A toy robot's forearm is a hollow shell in two halves, and this is the outer one; a cover of the same outline meets it at the seam plane and is fixed by one 2.2 mm tapping screw, 12 mm from the elbow axis. Use that axis and the seam as datum, with heights outward. The upper arm offers a 5 mm elbow peg that passes through the seam, a round boss of 11 mm with its face at 2.4 mm, and a stop lug of 4.15 mm radius from 0.2 to 2.4 mm, spanning 40 degrees either side of the line back to the shoulder. From 2.4 mm outward a neck joins the boss to the shoulder, 8.4 mm wide at the elbow axis and 1 mm wider for every 5 mm back; nearer the seam it ends 5.9 mm from the axis. The elbow bends 85 degrees each way. A claw turns on a 4 mm peg along the seam; its hub begins 21.1 mm out, its retaining collar, 6.4 mm across, lies at 18.1 to 19.3 mm, and a 4 x 1 mm O-ring at 17.1 mm must hold it as posed. Expect 0.34 N m against the stop and 20 N sideways on the claw, 14.3 mm beyond the wrist. 200,000 a year are made.

The claw's collar is wider than its bearing, so the forearm has to close round it. Splitting the shell along the peg's axis gives each half a half-bore of 4.1 mm and lets the claw simply be laid in. Blue ABS, about 1.4 mm thick, is moulded with its parting on the seam.

A rib at 17.1 mm surrounds the O-ring with a 5.6 mm half-bore. That leaves 0.8 mm for a 1 mm cord, and the squeeze holds the claw's angle.

At the elbow a round knuckle, 10.6 mm across, turns under the upper arm's boss. A track of 4.3 mm radius is cut into it for the lug, 125 degrees to each side: the lug's 40 plus the 85 of bend. At 0.34 N m the end of the track takes about 100 N on 3.5 mm², or 29 MPa. The shell is cut back beside the knuckle so that it clears the upper arm at full bend.

The screw boss stands 1.5 mm past the seam, and the cover seats on its end.

CAD program (CadQuery, mm):

```python
"""Forearm, outer half. The elbow axis is the Z axis, X runs to the wrist and Z outward; the seam lies at Z = 8.3 (ARM_MID)."""

import math
import cadquery as cq

DRAFT = 1
FINE = 0.8
PLAY = 0.1
PILOT = 1.75
BOSS = 4.8
ARM_PEG = 5
WRIST = 21
ARM_MID = 8.3
ELBOW_FACE = 10.7
WRIST_PEG = 4
FOREARM_SCREW = 12
RING_GAP = 0.8
WRIST_RING = 17.1
ELBOW_SWING, LUG = 85, 40  # degrees each way; half the width of its stop lug
TOP = 14


def polar(r, angle):
    return r * math.cos(math.radians(angle)), r * math.sin(math.radians(angle))


def level(z, x=0):
    return cq.Workplane("XY", origin=(x, 0, z))


def across(x):
    """A workplane across the wrist's axis."""
    return cq.Workplane("YZ", origin=(x, 0, ARM_MID))


# the shell, with a bevel round its outer face
forearm = (
    level(ARM_MID)
    .polyline([(0, -4.2), (WRIST, -6.8), (WRIST, 6.8), (0, 4.2)])
    .close()
    .extrude(TOP - 0.5 - ARM_MID, taper=DRAFT)
    .faces(">Z")
    .wires()
    .toPending()
    .extrude(0.5, taper=45)
)

# the knuckle
forearm = forearm.cut(level(ELBOW_FACE).circle(11.8 / 2).extrude(TOP + 1 - ELBOW_FACE))
forearm = forearm.union(level(ARM_MID).circle(10.6 / 2).extrude(ELBOW_FACE - ARM_MID, taper=DRAFT))

# the hollow
forearm = forearm.cut(
    level(ARM_MID)
    .polyline([(7.3, -3.7), (WRIST - 1.5, -5.3), (WRIST - 1.5, 5.3), (7.3, 3.7)])
    .close()
    .extrude(TOP - 1.4 - ARM_MID, taper=DRAFT)
)

# this rib squeezes the wrist's O-ring
forearm = forearm.union(level(ARM_MID, WRIST_RING).rect(1.4, 10.8).extrude(TOP - 1 - ARM_MID, taper=-FINE))
forearm = forearm.cut(across(WRIST_RING - 1).circle(WRIST_PEG / 2 + RING_GAP).extrude(2))
forearm = forearm.cut(across(WRIST - 2).circle((WRIST_PEG + PLAY) / 2).extrude(3))

# the elbow
forearm = forearm.cut(
    level(ARM_MID).circle((ARM_PEG + PLAY) / 2).extrude(ELBOW_FACE - ARM_MID, taper=-FINE)
)
# clears the upper arm at full bend
forearm = forearm.cut(level(ELBOW_FACE, 2.2).rect(4.4, 16).extrude(15 - ELBOW_FACE, taper=-FINE))
# the lug runs here
forearm = forearm.cut(
    level(ARM_MID)
    .moveTo(0, 0)
    .lineTo(*polar(4.3, 180 - ELBOW_SWING - LUG))
    .threePointArc(polar(4.3, 180), polar(4.3, 180 + ELBOW_SWING + LUG))
    .close()
    .extrude(ELBOW_FACE - ARM_MID)
)

# the screw's boss
boss = level(ARM_MID - 1.5, FOREARM_SCREW)
boss_height = 13 - (ARM_MID - 1.5)
forearm = forearm.union(boss.circle((BOSS - 0.4) / 2).extrude(boss_height, taper=-FINE))
forearm = forearm.cut(level(ARM_MID - 1.5, FOREARM_SCREW).circle(PILOT / 2).extrude(boss_height))

result = forearm
```
